We need the working cylinder of a twin-tube shock absorber. A piston with a 35 mm PTFE band runs in it, and the damping oil is forced in and out at its foot.

Datum is the lower end face. There, a valve body with a 35.04 mm spigot, 6 mm long, presses in and its 38 mm flange carries the tube. At 321 mm the upper face meets a rod guide, whose 34.94 mm spigot also enters 6 mm. A screwed cap clamps the whole stack with about 14 kN. The tube stands in a 44 mm bore, and the gap round it is the oil reservoir: keep at least 2.5 mm.

Peak oil pressure inside is 140 bar. The piston band must not be cut on assembly. Yearly need: 12,000.

Pressure sets the wall. With 1.5 mm, hoop stress is 14 MPa × 17.5 / 1.5 = 163 MPa, which S355 tube carries. The outside is then 38 mm, matching the valve flange and leaving 3 mm all round for the reservoir.

The tube is sawn to length, both ends are turned square, and the bore is honed to 35 mm for the piston band. Square ends matter because the 14 kN clamp passes through them.

Each mouth opens to 36 mm over 1.5 mm. That lead guides in the pressed valve spigot and the guide, and closes the split band gently as the piston enters. It still leaves a 1 mm wide end face: 14 kN / 116 mm² is about 120 MPa. Nothing else is cut into the tube, so the piston meets no edge along its travel.

The part in FreeCAD (millimetres):

```python
"""Inner tube. Its mouths lead in the base valve, the piston's band and the guide."""

import FreeCAD as App
import Part
from FreeCAD import Vector

edge = 0.5
body_z = 47
body_len = 365
foot_spigot_h = 6
foot_recess = 3.5
bore, cylinder_d, cylinder_lead = 35, 38, 1.5
foot_h = 3.5
valve_flange_h = 5
guide_h = 30
guide_spigot_h = 6
cap_thread_len = 10
cap_gap = 1
valve_z = body_z + foot_spigot_h - foot_recess
cylinder_z = valve_z + foot_h + valve_flange_h
cap_z = body_z + body_len + cap_gap - cap_thread_len
guide_z = cap_z - guide_h
cylinder_len = guide_z + guide_spigot_h - cylinder_z

profile = Part.makePolygon([
    Vector(bore / 2, 0, cylinder_lead),
    Vector(bore / 2 + edge, 0, 0),
    Vector(cylinder_d / 2, 0, 0),
    Vector(cylinder_d / 2, 0, cylinder_len),
    Vector(bore / 2 + edge, 0, cylinder_len),
    Vector(bore / 2, 0, cylinder_len - cylinder_lead),
    Vector(bore / 2, 0, cylinder_lead),
])
tube = Part.Face(profile).revolve(Vector(0, 0, 0), Vector(0, 0, 1), 360)

result = tube
Part.show(result)
```
